A tube cage protects the engine of our mower from branches. I need the piece that joins each of its four legs to the chassis ledge. The leg is 31.75 mm tube, square-cut and leaning 5 degrees, and is welded to your piece. Taking the leg's axis at the ledge as datum, an M10 bolt with a 20 mm washer under its head goes down through the ledge 46 mm ahead of it. The ledge ends 34 mm outboard, and 85 mm ahead of the front legs.

The front and rear legs stand 553 mm apart, and the welded cage can be a few millimetres out. If a branch catches the top at full track pull, each front leg lifts with 1.35 kN. The tube is otherwise closed, and the cage is powder-coated and baked. Four per machine, 1,200 a year.

With the bolt 46 mm ahead of the leg, an upward pull bends the foot like a short springboard, and that sets the material. I use 4.8 mm S355, 100 × 42 mm. At the washer's edge, 1,350 N at 36 mm acts on the full 42 mm width and gives about 305 MPa; beside the slot it is higher, so close to yield. That is with the bolt in mid-slot. With the bolt at the slot's front end the lever grows to 40 mm and the slot leaves only 32 mm of width: about 450 MPa, past the 355 MPa yield. A hard snag at full pull will then leave the foot slightly bent, and may do so in mid-slot too. It won't fold, as that takes 64 N m and the pull gives 54; in mild steel it would, at 42.

The slot is 11 mm wide with 8 mm of travel along the machine, which takes up a cage that has pulled in the weld. The plate runs 28 mm behind the leg's axis and 21 mm to each side, leaving at least 5 mm for the fillet weld and staying on the ledge.

A 6 mm hole under the leg vents the closed tube during welding and baking. The blank is flat and laser-cut, and fits all four corners.

The model, in FreeCAD:

```python
"""Cage foot."""

import FreeCAD as App
import Part
from FreeCAD import Vector

T5 = 4.76
CLEAR = {3: 3.4, 4: 4.5, 5: 5.5, 6: 6.6, 8: 9, 10: 11, 12: 13.5, 16: 17.5, 20: 20.5}
CAGE_FOOT, CAGE_BOLT = (100, 42), 46


def slot(d, a, b, z, depth):
    """A slot along x, its end centres at a and b, going up from z."""
    r = d / 2
    edges = [
        Part.LineSegment(Vector(a, -r, z), Vector(b, -r, z)),
        Part.Arc(Vector(b, -r, z), Vector(b + r, 0, z), Vector(b, r, z)),
        Part.LineSegment(Vector(b, r, z), Vector(a, r, z)),
        Part.Arc(Vector(a, r, z), Vector(a - r, 0, z), Vector(a, -r, z)),
    ]
    return Part.Face(Part.Wire([e.toShape() for e in edges])).extrude(Vector(0, 0, depth))


def make_cage_foot():
    foot = Part.makeBox(CAGE_FOOT[0], CAGE_FOOT[1], T5, Vector(28 - CAGE_FOOT[0], -CAGE_FOOT[1] / 2, 0))
    corners = [e for e in foot.Edges if e.BoundBox.ZLength > T5 / 2]
    foot = foot.makeFillet(3, corners)
    foot = foot.cut(slot(CLEAR[10], -CAGE_BOLT - 4, 4 - CAGE_BOLT, -1, T5 + 2))
    foot = foot.cut(Part.makeCylinder(6 / 2, T5 + 2, Vector(0, 0, -1)))  # vents the hoop
    return foot


result = make_cage_foot()
Part.show(result)
```
